- Joins a loose-fitting lid to the open top of a small can, and holds the nut for a thumb screw that users turn.
- Datum: underside of the lid's top, on the axis. Depths are downward.
- Lid: flat inside, 6.5 mm centre hole. A rubber ring, 48 to 54 mm in diameter and 0.5 mm thick, lies under it.
- Can: rim top at 0.5 mm, 51.4 mm inside the rim. A shelf at 3.4 mm runs inward to a 46 mm opening.
- Nut: ISO 4032 M6, 10 mm across flats, 5.2 mm high, directly under the lid. The screw passes through it and on down.
- The nut sees about 0.1 N·m when a lock nut above the lid is tightened.
- At least 15 mm is free below the shelf. Epoxy may be used. 50 a year.

Once the lid is on, nobody can reach the nut, so it must be held against turning and falling. The liner does that and gives the lid something to be glued to. It is sintered in PA12, lying on its top.

The rim is 51.1 mm, which leaves 0.3 mm for epoxy inside the can, and it stands on the shelf. A 0.5 mm chamfer starts it. Its top millimetre steps in to 47.7 mm to clear the rubber ring, and the face inside that step is glued to the lid.

Four spokes, 4 mm wide, carry a 16 mm hub and leave the rest open. The hub's hexagon is 10.3 mm across flats and 5.2 mm deep, open upward. The nut drops in, and the lid closes the cage. About 2 mm of wall remains at the hexagon's corners. A 1.5 mm floor with a 6.5 mm hole holds the nut up while the screw is started.

The model, in OpenSCAD:

```openscad
// Liner. Its top, on z = 0, is glued under the lid; its rim is glued in the can's mouth and on the shelf there.

$fn = 96;

tin = 0.18;  // gauge
seam_h = 3;
gasket_t = 0.5;  // the lid's rubber ring, which seals nothing here
gasket_w = 3;
head_gasket_d = 54;
glue_play = 0.3;  // play on the diameter, in the can and in the rubber ring
lead_in = 0.5;  // the chamfer that starts the rim
antenna_af = 10;
antenna_hole_d = 6.5;
nut_h = 5.2;  // ISO 4032 M6: one nut lies caged under the lid, and the lock nut on top jams the thumb screw
liner_d = 51.4;  // plugs the can's mouth under the lid
liner_rim_w = 4.5;
liner_spokes = 4;
liner_spoke_w = 4;
liner_hub_d = 16;  // cages the lower nut
liner_floor = 1.5;
nut_play = 0.3;
eps = 0.01;

depth = gasket_t + seam_h - tin / 2;
hub_h = nut_h + liner_floor;

module body() {
    rim_r = (liner_d - glue_play) / 2;
    top_r = (head_gasket_d - glue_play) / 2 - gasket_w;
    rotate_extrude()
        polygon([
            [0, -depth],
            [rim_r - lead_in, -depth],
            [rim_r, -depth + lead_in],
            [rim_r, -2 * gasket_t],
            [top_r, -2 * gasket_t],
            [top_r, 0],
            [0, 0]
        ]);
}

module windows() {
    difference() {
        circle(liner_d / 2 - liner_rim_w);
        for (i = [0 : liner_spokes - 1])
            rotate(i * 360 / liner_spokes)
                translate([0, -liner_spoke_w / 2])
                    square([liner_d, liner_spoke_w]);
    }
}

difference() {
    union() {
        difference() {
            body();
            translate([0, 0, -depth - eps])
                linear_extrude(depth + 2 * eps)
                    windows();
        }
        translate([0, 0, -hub_h])
            cylinder(h = hub_h, d = liner_hub_d);
    }
    // for an ISO 4032 M6 nut
    translate([0, 0, -nut_h])
        cylinder(h = nut_h + eps, r = (antenna_af + nut_play) / 2 / cos(30), $fn = 6);
    translate([0, 0, -hub_h - eps])
        cylinder(h = hub_h + 2 * eps, d = antenna_hole_d);
}
```
